Two ceramic tubes wound with resistance wire stand side by side in a sand-filled case. One of these parts closes each end and keeps the tubes centred. Datum: the tubes' end plane and the middle of the case.

- Tubes: bore 7, outside 12.6, centres at x = ±14.5.
- Case lining: 49 x 19 mm inside, 1.5 mm corners.
- At the lower end, two splices of 3.3 mm diameter pass at x = ±6.5.
- At the upper end, sand of 0.5 to 0.8 mm grain is poured in past this part. At the lower end it must not run out.
- A link of 1.5 mm wire joins the two windings at the upper end. It runs 1 mm below this part, along the middle of the case between x = -6.5 and 6.5.
- The lower one rests on two 2.5 mm pins across the case at x = ±17.75, under about 2 N.
- 785 V on the wire; over 400 °C nearby.
- The same part should serve both ends: 6,000 a year.

It has to insulate while hot, so it is steatite, dry-pressed and fired. At 6,000 a year one pressing die serves both ends, and every feature runs in the pressing direction.

The plate is 48.2 x 18.6 mm and 4 thick. In the middle of the lining that leaves gaps of 0.4 and 0.2 mm, enough for firing shrinkage and still finer than the sand. But a plate pushed to one side leaves 0.8 mm, a splice at one side of its hole leaves 0.7 mm, and the lining's 1 mm seam is open 0.7 mm deep past the plate. The finer grains pass all three, so the plate alone does not hold the sand. The lower one is therefore sealed in the case: with the plate held on its pins, a stiff mineral cement is spread 3 mm thick over it from below, out to the case walls and close round the splices. This covers the plate's edge, the seam and both holes, and it sets before the sand is poured. A trial filling must then confirm that none runs out.

Two solid spigots, 6.6 in diameter, stand 4 mm into the tubes' bores. Their 0.4 mm of play takes up shrinkage too and leaves room for cement. The tips have a 0.4 mm chamfer, so the tubes find them.

Two 4 mm holes at x = ±6.5 do different work at each end. Below, the splices pass with 0.35 mm all round. Above, they are empty and the sand is vibrated in through them. The link lies just under them and leaves 1.25 mm on each side, so the trial filling must also show that the sand gets past it and fills the case.

The part in OpenSCAD (millimetres):

```openscad
// Core seat. One at each end centres the cores; its holes pass the leads below and the sand above.
// Drawn as the lower one: z = 0 is the plate's outer face, and the tubes' end plane is z = 4.
// The lower one is sealed with 3 mm of cement on its outer face before the sand is poured.

$fn = 96;

CASE_W = 60;
CASE_D = 30;
CASE_WALL = 5;
CAVITY_R = 2;
CAVITY_W = CASE_W - 2 * CASE_WALL;
CAVITY_D = CASE_D - 2 * CASE_WALL;
LINER_T = 0.5;
ROOM = [CAVITY_W - 2 * LINER_T, CAVITY_D - 2 * LINER_T, CAVITY_R - LINER_T];
SEAT_L = 4;
SEAT_PLAY = 0.4;
SPIGOT_L = 4;
LEAD_HOLE = 4;
CORE_X = 14.5;
CORE_D = 12.6;
CORE_BORE = 7;
WIRE = 0.5;
COIL_D = CORE_D + 2 * WIRE;
BAND_T = 0.5;
TAIL_D = 1.5;
WELD_SINK = 0.03;
LEAD_X = CORE_X - COIL_D / 2 - BAND_T - TAIL_D / 2 + WELD_SINK;
CORES = [for (s = [-1, 1]) [s * CORE_X, 0, 0]];
LEADS = [for (s = [-1, 1]) [s * LEAD_X, 0, 0]];

module rounded_rectangle(w, d, r) {
    offset(r = r)
        square([w - 2 * r, d - 2 * r], center = true);
}

// Cylinder with a chamfered top edge
module spigot(r, h, c) {
    hull() {
        cylinder(r = r, h = h - c);
        cylinder(r = r - c, h = h);
    }
}

module seat() {
    linear_extrude(height = SEAT_L)
        difference() {
            rounded_rectangle(ROOM[0] - 2 * SEAT_PLAY, ROOM[1] - SEAT_PLAY, ROOM[2]);
            for (p = LEADS)
                translate(p)
                    circle(d = LEAD_HOLE);
        }
    for (p = CORES)
        translate(p)
            spigot((CORE_BORE - SEAT_PLAY) / 2, SEAT_L + SPIGOT_L, SEAT_PLAY);
}

seat();
```
